Front wall of a belt conveyor head, 600 × 110 mm, 1,000 a year. From the head's middle and underside (x, z in mm):
- motor roller shaft, 20 with flats 17 across: (-262.5, 47.5); its anchor's M5 screws: (-274.5, 28.5), (-250.5, 66.5)
- idler shaft, flats 10 across, 12 mm ends: (262.5, 48.5), sliding 13 inward, 3 outward
- cross members, M5: x = 0, ±206; z = 39.5, 69.5
- tray top: z = 5; M5 screws from below at x = ±55, ±125, ±195, 16 inside the wall; the tray, a 5 mm aluminium sheet, is held only on a disc 280 across in its middle
- cover blocks, M4: x = ±225; z = 43, 63
- cap straps, M4: x = ±184; z = 42, 60
- photocells: x = 0, ±262; eyes 17.6 × 9.6 at z = 90, M3 screws 26 apart at z = 98
- covers outside the wall, which must not stand out past them: underside rising from x = ±225 to z = 15 at the ends, upper corners rounded 16

Plugs behind x = ±59 to ±159, about z = 40, need a hand's access; cables come out from under the belt at the bottom middle, beneath a lid 68 wide that ends 13 inside the wall. One end carries 400 N. The belt must slip off sideways once a wall is removed.

One sheet of 3 mm mild steel, laser-cut and bent, locates everything; its accuracy comes from the cut. The tray is held only in its middle, so the wall carries the end's 400 N back past a window, whose far edge lies 216.5 mm from the shaft. Even if only the 36.6 mm strip above the window carried that, it would see 86,600/(3 × 36.6²/6) = 129 MPa, against the 235 MPa at which mild steel yields.

The wall stands on two bent feet of its own, 181 mm long and reaching 37 mm inward, with six M5 threads for the tray's screws. They leave together with the wall, so nothing remains in the belt's way. Between them a gap of 74 mm lets the cables out, and clears their lid by 3 mm on each side.

The roller's hole has flats and 0.4 to 0.5 mm of play. The idler rides in a slot of 28 × 10.4 mm, which gives its 12 mm end the full 16 mm of travel. Two windows of 120 × 50 mm open the way to the plugs. Three of 18 × 10 mm locate the photocells' eyes. Anchor and straps screw into threads in the plate; members, blocks and photocells get plain holes.

CAD program (build123d, mm):

```python
"""Side plate. The front one; x points outward from its inner face, y runs along the belt (the brief's x), and z rises from the head's underside. Its feet come away with it, and leave nothing in the belt's way."""

from build123d import *

BELT_TOP = 1000
HEAD_W = 600
HEAD_Z = 917
HEAD_H = 110
HEAD_INNER = 217  # middle to the side plates
HEAD_CHIN = (225, 15)  # where the underside starts to rise, and by how much
HEAD_CORNER = 16
PLATE_T = 3
RECESS_AT = (225, 53)
RECESS_SCREWS = 20
CELLS_X = (-262, 0, 262)
CELL_Y = 98  # the screws
CELL_SCREWS = 26
CELL_EYE = (18, 10)
CELL_EYE_Y = 90
STRAP_AT = (184, 68)
STRAP_CAP_SCREWS = ((-6.5, 26), (6.5, 26))
STRAP_PLATE_SCREWS = ((0, -8), (0, -26))
PLATE_WINDOW = (120, 50)  # a hand's way to the sockets inside the belt
PLATE_WINDOW_AT = (106, 48)
PLATE_FOOT = (37, 218)  # each side plate stands on the undertray on two bent feet: from and to
PLATE_NOTCH = 13  # frees the feet, and lets the cables out between them
BELT_T = 2
ROLLER_X = 262.5
ROLLER_D = 67
ROLLER_Z = BELT_TOP - BELT_T - ROLLER_D / 2
ROLLER_SHAFT = (20, 468, 17)  # M20 x 1.5, length, across the flats
ANCHOR_SCREWS = ((-12, -19), (12, 19))
FLATS_PLAY = (0.5, 0.4)  # round the roller's shaft, and over flats
IDLER_D = 65  # stock tube
IDLER_Z = BELT_TOP - BELT_T - IDLER_D / 2
IDLER_SHAFT = (22, 476, 10)  # diameter, length, across the flats
IDLER_NUT_D = 12
TAKE_UP = (-13, 3)  # from -11 the belt is slack enough to slip off, with the guide strip on its inside
BED_T = 1.5
MEMBER = (12, 50)
MEMBERS_X = (-206, 0, 206)
MEMBER_Z = BELT_TOP - BELT_T - BED_T - MEMBER[1] / 2
MEMBER_SCREWS = 30
UNDERTRAY_T = 5
PLATE_FOLD = [(-37, UNDERTRAY_T), (PLATE_T, UNDERTRAY_T), (PLATE_T, HEAD_H)]
UNDERTRAY_SCREWS_X = (-195, -125, -55, 55, 125, 195)
UNDERTRAY_SCREW_Y = 201
CLEAR = {3: 3.4, 4: 4.5, 5: 5.5, 6: 6.6, 8: 9}
SIDES = (1, -1)
QUARTERS = ((1, 1), (-1, 1), (-1, -1), (1, -1))


def four(x, y):
    return [(i * x, j * y) for i, j in QUARTERS]


def outline(corners):
    """A flat face through corners (x, y) or (x, y, radius)."""
    if sum(a[0] * b[1] - b[0] * a[1] for a, b in zip(corners, [*corners[1:], corners[0]])) < 0:
        corners = corners[::-1]
    face = Face(Wire.make_polygon([c[:2] for c in corners]))
    for x, y, radius in (c for c in corners if len(c) == 3):
        face = face.fillet_2d(radius, [face.vertices().sort_by_distance((x, y, 0))[0]])
    return face


def mirrored(half):
    """The corners of one half, and those of the other one."""
    return [*half, *((-c[0], *c[1:]) for c in half[::-1])]


def section(corners):
    """An outline in the XZ plane, to be revolved about z or extruded along y."""
    return Plane.XZ * outline(corners)


def beside(line, distance):
    """The line through these corners, moved to its left."""
    ways = [(Vector(b[:2]) - Vector(a[:2])).normalized() for a, b in zip(line, line[1:])]
    lefts = [Vector(-w.Y, w.X) for w in ways]
    moves = [(a + b) * (distance / (1 + a.dot(b))) for a, b in zip([lefts[0], *lefts], [*lefts, lefts[-1]])]
    return [(c[0] + m.X, c[1] + m.Y) for c, m in zip(line, moves)]


def folded(line, t, radius=None):
    """The section of a bent sheet that lies to the left of the line."""
    near, far, r = list(line), beside(line, t), radius or t
    for k, (a, b, c) in enumerate(zip(line, line[1:], line[2:]), 1):
        left = (b[0] - a[0]) * (c[1] - b[1]) > (b[1] - a[1]) * (c[0] - b[0])
        near[k], far[k] = (*near[k], r + t if left else r), (*far[k], r if left else r + t)
    return section(near + far[::-1])


FASCIA_SCREWS = [(x, RECESS_AT[1] + y) for x, y in four(RECESS_AT[0], RECESS_SCREWS / 2)]
PLATE_CELL_SCREWS = [(x + s * CELL_SCREWS / 2, CELL_Y) for x in CELLS_X for s in SIDES]
STRAPS = [(s * STRAP_AT[0], STRAP_AT[1]) for s in SIDES]
CAP_SCREWS, STRAP_SCREWS = [[(x + u, y + v) for x, y in STRAPS for u, v in points] for points in (STRAP_CAP_SCREWS, STRAP_PLATE_SCREWS)]
PLATE_MEMBER_SCREWS = [(x, MEMBER_Z - HEAD_Z + s * MEMBER_SCREWS / 2) for x in MEMBERS_X for s in SIDES]


def head_outline(inset):
    edge = beside([(0, 0), (HEAD_CHIN[0], 0), (HEAD_W / 2, HEAD_CHIN[1]), (HEAD_W / 2, HEAD_H), (0, HEAD_H)], inset)
    return outline(mirrored([(*p, r - inset) for p, r in zip(edge[1:], (60, 10, HEAD_CORNER))]))


def holes(d, places):
    """Cuts round holes from the sketch that is being drawn."""
    add([Pos(*p) * Face(Wire.make_circle(d / 2)) for p in places], mode=Mode.SUBTRACT)


def flatted(d, across):
    with BuildSketch() as shape:
        Circle(d / 2)
        Rectangle(2 * d, across, mode=Mode.INTERSECT)
    return shape.face()


def roller_hole():
    return flatted(ROLLER_SHAFT[0] + FLATS_PLAY[0], ROLLER_SHAFT[2] + FLATS_PLAY[1])


with BuildPart() as plate:
    extrude(folded([*PLATE_FOLD[:2], (PLATE_T, PLATE_NOTCH)], PLATE_T), PLATE_FOOT[1], both=True)
    Box(HEAD_H, 2 * PLATE_FOOT[0], HEAD_H, mode=Mode.SUBTRACT)
    with Locations(*[(UNDERTRAY_SCREW_Y - HEAD_INNER, y) for y in UNDERTRAY_SCREWS_X]):
        Hole(5 / 2)
    with BuildSketch(Plane.YZ):
        add(head_outline(0.4))
        Rectangle(2 * (PLATE_FOOT[1] + PLATE_T), 2 * PLATE_NOTCH, mode=Mode.SUBTRACT)
        with Locations((-ROLLER_X, ROLLER_Z - HEAD_Z)):
            add(roller_hole(), mode=Mode.SUBTRACT)
        holes(5, [(x - ROLLER_X, y + ROLLER_Z - HEAD_Z) for x, y in ANCHOR_SCREWS])
        with Locations((ROLLER_X + sum(TAKE_UP) / 2, IDLER_Z - HEAD_Z)):
            RectangleRounded(IDLER_NUT_D + TAKE_UP[1] - TAKE_UP[0], IDLER_SHAFT[2] + FLATS_PLAY[1], 2, mode=Mode.SUBTRACT)
        holes(CLEAR[5], PLATE_MEMBER_SCREWS)
        holes(CLEAR[4], FASCIA_SCREWS)
        holes(4, STRAP_SCREWS)
        holes(CLEAR[3], PLATE_CELL_SCREWS)
        with Locations(*[(x, CELL_EYE_Y) for x in CELLS_X]):
            RectangleRounded(*CELL_EYE, 2, mode=Mode.SUBTRACT)
        with Locations(*[(s * PLATE_WINDOW_AT[0], PLATE_WINDOW_AT[1]) for s in SIDES]):
            RectangleRounded(*PLATE_WINDOW, 8, mode=Mode.SUBTRACT)
    extrude(amount=PLATE_T)

result = plate.part
```
